We need a clamp that holds two cable bundles side by side where they cross the base of a motion platform. It comes in two equal halves that part at the bundles' middle; you design the half.

Each bundle sits in a slit rubber insert, 36 mm across and 30 mm long between two rims of 41 mm. The inserts are 44 mm apart, centre to centre. Two M4 × 55 screws, 50 mm to each side of the clamp's middle, pass through both halves into threads below; at least 8 mm of screw must be left for those. The lower half lies on a flat face.

The only load is the tug of the moving cables. The hall is dry, but hands and cable jackets touch the part. Sixty halves a year.

One shape serves as top and bottom, so there is a single part to make. It is a 6061-T6 bar piece, 124 mm long, with its outline milled on end: one cutter path gives both half-round seats.

The seats are 36 mm across and 44 mm apart, which leaves 8 mm of metal between them. I make the half 23 mm high. That puts 5 mm over each seat, and two halves take 46 mm of the 55 mm screw, so 9 mm is left for the thread.

It is 30 mm wide, to fill the space between the inserts' rims, which then keep the rubber from creeping out. The screw holes are 4.5 mm, with almost 8 mm of metal toward the seat.

The upper corners are rounded to 4 mm and the edges of both end faces are chamfered by 1 mm, for the hands and jackets.

CAD program (CadQuery, mm):

```python
"""Cable clamp. One half of a twin clamp."""

import cadquery as cq

SIDES = (-1, 1)
CLEAR = {4: 4.5, 6: 6.6, 8: 9, 10: 11, 12: 13.5}  # ISO 273 medium

LEAD_IN = 1
CLAMP_L, CLAMP_W, CLAMP_H, CLAMP_BORE, CLAMP_WAY, CLAMP_SCREW = 124, 30, 23, 36, 22, 50

bores = (
    cq.Workplane("YZ")
    .pushPoints([(s * CLAMP_WAY, 0) for s in SIDES])
    .circle(CLAMP_BORE / 2)
    .extrude(CLAMP_W / 2, both=True)
)

clamp = (
    cq.Workplane("XY")
    .box(CLAMP_W, CLAMP_L, CLAMP_H, centered=(True, True, False))
    .edges("|X and >Z")
    .fillet(4)
    .cut(bores)
    .faces("<X or >X")
    .edges()
    .chamfer(LEAD_IN)
    .copyWorkplane(cq.Workplane("XY", origin=(0, 0, CLAMP_H)))
    .pushPoints([(0, s * CLAMP_SCREW) for s in SIDES])
    .hole(CLEAR[4])
)

result = clamp
```
